This is the length of a drone's body that carries the battery and a camera turret. Positions in mm: x forward from the wing's main tube, y left, z up from the ground.

It joins the middle body at x 168 (160 wide, 126 high, skin 1.2) and the nose cone at x 412 (94 × 70). The cone has M3 threads at y ±32, z 204, and two air hoses come through from it.

The turret, 64 across, hangs on the vertical axis x 290 and goes in from above. Its lens, 25 across, reaches 38 ahead of the axis. Its four M3 damper studs stand at (290±36, ±20, 177).

Other M3 points: battery tray (203, ±44, 194) and (346, ±26, 194); controller (218, ±30, 176); air sensor (362±14, 0, 179). Cables are tied down at (190, −57, 206), (280, −56, 206) and (290, 44, 186).

The battery, 174 long, 78 wide and 68 high, lies from x 142 to x 316, so it reaches back into the middle body. It is changed from above without tools, through a lid hooked at x 181 and latched at x 401.

Worst load: 100 N from the battery at x 229 and 33 N from the turret. 80 a year, −10 to 50 °C.

The piece is a trough: open above for the battery, holed below for the turret. I sinter it in PA12 with a 1.2 mm skin, since posts, frames and latch bars then cost no extra pieces.

The loads bend it most at the rear joint: 100 N × 61 mm + 33 N × 122 mm is about 10 N m. Over a side about 85 mm deep that makes 120 N along the top edges. A thickened rim round the hatch, 2.8 mm outside and 1.2 mm under the lid's ledge, gives about 40 mm² for both sides, so 3 MPa.

The turret's opening is 68 mm round, which leaves 2 mm all round, with a 27 mm wide slot ahead of it so that the lens passes as the turret is lowered. A 2 mm bulkhead closes the nose end, takes the cone's two screws and has a 36 mm hole for the hoses.

Spigots at both ends enter the neighbours by 7.5 mm. Equipment stands on 8 mm posts with M3 inserts. Bars at both hatch ends take the lid's hook and latch; lips at the latch keep the lid located when the body bends.

The model, in build123d:

```python
"""Front body."""

import functools
import math
from bisect import bisect
from build123d import *

ADD, CUT = Mode.ADD, Mode.SUBTRACT
FAR = 1500  # beyond every piece
HULL = [(-672, 24, 228, 23, 206, 242, 192), (-640, 28, 231, 25, 202, 248, 187), (-600, 33, 233, 27, 199, 255, 181),
        (-530, 41, 236, 33, 196, 264, 173), (-445, 51, 238, 41, 195, 270, 167), (-350, 62, 238, 50, 195, 275, 163),
        (-250, 71, 238, 57, 196, 280, 163), (-110, 78, 238, 63, 197, 284, 163), (50, 80, 238, 65, 198, 287, 163),
        (170, 80, 237, 65, 198, 289, 163), (240, 79, 234, 64, 197, 289, 164), (290, 76, 226, 61, 193, 285, 166),
        (345, 68, 214, 53, 188, 273, 169), (412, 47, 203, 33, 183, 244, 174), (450, 29, 198, 19, 185, 222, 179),
        (475, 14, 195, 9, 189, 206, 185), (490, 3.5, 194, 3, 192, 196.5, 189.5)]
DOME = 0.66  # how full the back is
WALL = 1.2
LAP, BOND = 8, 0.15  # length and glue line of a lap
TAIL_END = -672
FRONT_JOINT = 168
NOSE_JOINT = 412
SEAM = 0.4
FRONT_HATCH = [(175, 310), (192, 251), (285, 246), (345, 237), (394, 227), (422, 310)]
FRONT_HATCH_ENDS = (181, 401.5)
KEEPER_X = 6.5
KEEPER_Z = 8
KEEPER_W = 30
LIP_H, LIP_T, LIP_LEAD = 2, 1.7, 0.7  # lips locate a hatch at its latch, so that the tongue slides as the body bends
CLIP_W = 16
COAMING = 5
COAMING_T = 2.8
HATCH_BOSS = 5.5
FRAME_DEEP = 8
FRAME_T = 1.5
NOSE_SCREWS = [(y, 204) for y in (-32, 32)]
ROOT_Y = 120
SLIP = 2 * BOND
TURRET_X = 290
TURRET_Z = 130
YOKE_R = 32
YOKE_TOP = 41
LENS_X = 38
HOOD_D = 25
PAN_H = 14
DAMPERS = [(x, y) for x in (-36, 36) for y in (-20, 20)]
DAMPER_H = 8
TRAY_Z = 194
TRAY_SCREWS = [(203, -44), (203, 44), (346, -26), (346, 26)]
EAR = 5
CONTROLLER_AT, CONTROLLER = (218, 0, 176), (50, 36, 12)  # lies across the body
AIRSPEED_AT, AIRSPEED = (362, 0, 179), (18, 20, 12)
TIES = {"left 1": (36, 46, 192), "left 2": (150, 36, 186), "left 3": (290, 44, 186), "right 1": (36, -44, 200), "right 2": (-245, -34, 200),
        "left root": (-10, 34, 184), "right root": (-10, -34, 184), "feed 1": (-80, -25, 178), "feed 2": (-160, -24, 177), "phase 1": (-362, -31, 186),
        "phase 2": (-430, -26, 188), "tail 1": (-260, 22, 194), "tail 2": (-430, 0, 202), "coax": (-431, 26, 186), "radio tie": (-312, 10, 188),
        "main 1": (280, -56, 206), "main 2": (190, -57, 206)}
METRIC = {2: (3.8, 2, 1.5, 2.4, 3), 2.5: (4.5, 2.5, 2, 2.9, 4), 3: (5.5, 3, 2.5, 3.4, 4), 4: (7, 4, 3, 4.5, 6)}


def block(xs, ys, zs, mode=ADD):
    """A box between the given limits."""
    low = [min(v) for v in (xs, ys, zs)]
    add(Solid.make_box(*(abs(v[1] - v[0]) for v in (xs, ys, zs)), Plane(low)), mode=mode)


def rod(start, end, d, mode=ADD):
    """A round boss or hole from one point to another."""
    way = Vector(end) - Vector(start)
    add(Solid.make_cylinder(d / 2, way.length, Plane(Vector(start), z_dir=way)), mode=mode)


def insert_hole(at, way, m, room=1.5):
    """Seat of a heat-set insert, with room for the screw's tip."""
    rod(at, Vector(at) + Vector(way) * (METRIC[m][4] + room), m + 1, CUT)


def insert_holes(frames):
    """Seats of M3 inserts, each sunk from its frame's origin."""
    with Locations(*frames):
        insert_hole((0, 0, 0), (0, 0, -1), 3)


def faired(rows, x):
    """The row at x, on curves through the given rows that never overshoot them."""
    rates = [[(v - u) / (b[0] - a[0]) for u, v in zip(a, b)] for a, b in zip(rows, rows[1:])]
    slopes = [rates[0], *([2 * p * q / (p + q) if p * q > 0 else 0 for p, q in zip(a, b)] for a, b in zip(rates, rates[1:])), rates[-1]]
    k = min(max(bisect([r[0] for r in rows], x) - 1, 0), len(rows) - 2)
    h = rows[k + 1][0] - rows[k][0]
    t = (x - rows[k][0]) / h
    return [(1 + 2 * t) * (1 - t) ** 2 * a + t * (1 - t) ** 2 * h * p + t * t * (3 - 2 * t) * b + t * t * (t - 1) * h * q
            for a, b, p, q in zip(rows[k], rows[k + 1], slopes[k], slopes[k + 1])]


def slab(shape, xs=(-FAR, FAR), ys=(-FAR, FAR), zs=(-FAR, FAR)):
    """What lies of a body between the given limits."""
    return shape & Solid.make_box(xs[1] - xs[0], ys[1] - ys[0], zs[1] - zs[0], Plane((xs[0], ys[0], zs[0])))


def hull_section(x, inset):
    """A domed back, two flat flanks between the chines, and a shallow belly."""
    _, w, chine, v, bilge, top, belly = faired(HULL, x)
    lean = [math.hypot(1, (b - a) / 2) * inset for a, b in zip(faired(HULL, x - 1), faired(HULL, x + 1))]
    w, v, top, belly, bilge = w - 1.1 * lean[1], v - 0.9 * lean[3], top - lean[5], belly + lean[6], bilge + 0.55 * inset
    crown, keel = chine + (top - chine) * 4 / 3, bilge + (belly - bilge) * 4 / 3
    return Wire([Edge.make_bezier((x, w, chine), (x, DOME * w, crown), (x, -DOME * w, crown), (x, -w, chine)),
                 Edge.make_line((x, -w, chine), (x, -v, bilge)),
                 Edge.make_bezier((x, -v, bilge), (x, -0.62 * v, keel), (x, 0.62 * v, keel), (x, v, bilge)),
                 Edge.make_line((x, v, bilge), (x, w, chine))])


@functools.cache
def hull(inset=0.0, start=TAIL_END, end=NOSE_JOINT, steps=26, past=1):
    """The body from start to end, and so many steps past it."""
    return Solid.make_loft([hull_section(start + (end - start) * k / steps, inset) for k in range(steps + past + 1)])


def hull_top(x):
    return round(faired(HULL, x)[5], 1)


def side_prism(outline, grow=0.0):
    """All that lies behind an outline seen from the side, with rounded corners."""
    rim = Wire.make_polygon([(x, -100, z) for x, z in outline])
    rim = Face(rim).fillet_2d(8, rim.vertices()).outer_wire()
    return Solid.extrude(Face(rim.offset_2d(grow) if grow else rim), (0, 200, 0))


@functools.cache
def layer(outer, inner):
    """The body's skin between two depths."""
    return hull(outer) - hull(inner)


def ring_frame(x, thick=FRAME_T, deep=FRAME_DEEP):
    """A plate across the body with its middle open; taken from a section's room, it leaves a frame."""
    plate = Solid.make_box(thick, 2 * ROOT_Y, 200, Plane((x - thick / 2, -ROOT_Y, 120)))
    return plate - Solid.extrude(Pos(-thick, 0, 0) * Face(hull_section(x, deep)), (2 * thick, 0, 0))


def body_lap(x, way):
    """The spigot that reaches from a section's end into the next one."""
    return slab(layer(WALL + BOND, 2.6), sorted((x - way, x + way * (LAP - 0.5))))


def hatch_ends(xs):
    """On the body's back at both ends of a hatch: Z square to the skin, X into the hatch."""
    lean = lambda x: round(math.degrees(math.atan((hull_top(x - 5) - hull_top(x + 5)) / 10)))
    return [Pos(x, 0, hull_top(x)) * Rot(0, lean(x), 0 if x == min(xs) else 180) for x in xs]


def coaming(outline, fittings):
    """Taken from a section's room, these leave a thicker skin round a hatch, and what holds the hatch."""
    add(side_prism(outline, COAMING) - hull(COAMING_T), mode=CUT)
    add(fittings, mode=CUT)


def hatch_opening(outline, fittings):
    """Opens the body within the coaming, and sinks the ledge on which the hatch lies."""
    add(side_prism(outline, -COAMING) - fittings, mode=CUT)
    add(side_prism(outline) - hull(WALL + SEAM), mode=CUT)


def keeper(latch=False):
    """Under a hatch's end: a bar for its tongue or latch, and two ledges for its feet, which drop behind lips at the latch."""
    with BuildPart() as bar:
        block((-2, 2 * KEEPER_X), (-KEEPER_W / 2, KEEPER_W / 2), (-KEEPER_Z, 1))
        block((KEEPER_X, FAR), (-KEEPER_W, KEEPER_W), (-HATCH_BOSS, 1), CUT)
        if latch:
            face, top = 2 * KEEPER_X - 1 + SLIP, LIP_H - HATCH_BOSS
            with BuildSketch(Plane.XZ):
                Polygon((face, -KEEPER_Z), (face + LIP_T, -KEEPER_Z), (face + LIP_T, top), (face + LIP_LEAD, top), (face, -HATCH_BOSS), align=None)
            extrude(amount=KEEPER_W / 2, both=True)
        block((KEEPER_X, FAR), (-CLIP_W / 2 - 1, CLIP_W / 2 + 1), (-KEEPER_Z, 1), CUT)
    return bar.part


def ears(size):
    return [(way * (size[0] / 2 + EAR), 0) for way in (-1, 1)]


def spots(at, holes):
    return [Vector(at) + Vector(x, y, 0) for x, y in holes]


FRONT_POSTS = (spots((0, 0, TRAY_Z), TRAY_SCREWS) + spots((TURRET_X, 0, TURRET_Z + YOKE_TOP + PAN_H - DAMPER_H), DAMPERS)
               + spots(CONTROLLER_AT, [ear[::-1] for ear in ears(CONTROLLER)]) + spots(AIRSPEED_AT, ears(AIRSPEED)))


def posts(tops):
    """Taken from a section's room, these leave posts on its floor."""
    add([Solid.make_cylinder(4, top.Z - 150, Plane((top.X, top.Y, 150))) for top in tops], mode=CUT)


def tie_bridges(xs):
    """Taken from a section's room, these leave uprights with a slot for a cable tie."""
    upright = lambda x, y, z: Solid.extrude(Face(Wire.make_polygon([(x - 4, y + dy, h) for dy, h in ((-3.5, 150), (3.5, 150), (1.2, z), (-1.2, z))])), (8, 0, 0))
    add([upright(x, y, z) - Solid.make_box(4, 4, 2, Plane((x - 2, y - 2, z - 3.5))) for x, y, z in TIES.values() if xs[0] < x < xs[1]], mode=CUT)


def turret_opening():
    rod((TURRET_X, 0, 150), (TURRET_X, 0, 185), 2 * YOKE_R + 4, CUT)
    block((TURRET_X, TURRET_X + LENS_X + 1), (-HOOD_D / 2 - 1, HOOD_D / 2 + 1), (150, 185), CUT)  # the lens passes here as the turret goes in


tongue, latch = hatch_ends(FRONT_HATCH_ENDS)
ends, keepers = (FRONT_JOINT, NOSE_JOINT), [tongue * keeper(), latch * keeper(latch=True)]
with BuildPart() as body:
    add(slab(hull(), ends))
    with BuildPart(mode=CUT):
        add(slab(hull(WALL), (FRONT_JOINT - 5, NOSE_JOINT - 2)))  # leaves the nose bulkhead
        coaming(FRONT_HATCH, keepers)
        add(ring_frame(FRONT_JOINT, 4), mode=CUT)
        posts(FRONT_POSTS)
        tie_bridges(ends)
    hatch_opening(FRONT_HATCH, keepers)
    add([body_lap(FRONT_JOINT, -1), body_lap(NOSE_JOINT, 1)])
    turret_opening()
    rod((NOSE_JOINT - 3, 0, 202), (NOSE_JOINT + 1, 0, 202), 36, CUT)  # way for the pitot hoses
    for y, z in NOSE_SCREWS:
        rod((NOSE_JOINT - 3, y, z), (NOSE_JOINT + 1, y, z), METRIC[3][3], CUT)
    insert_holes(FRONT_POSTS)

result = body.part
```
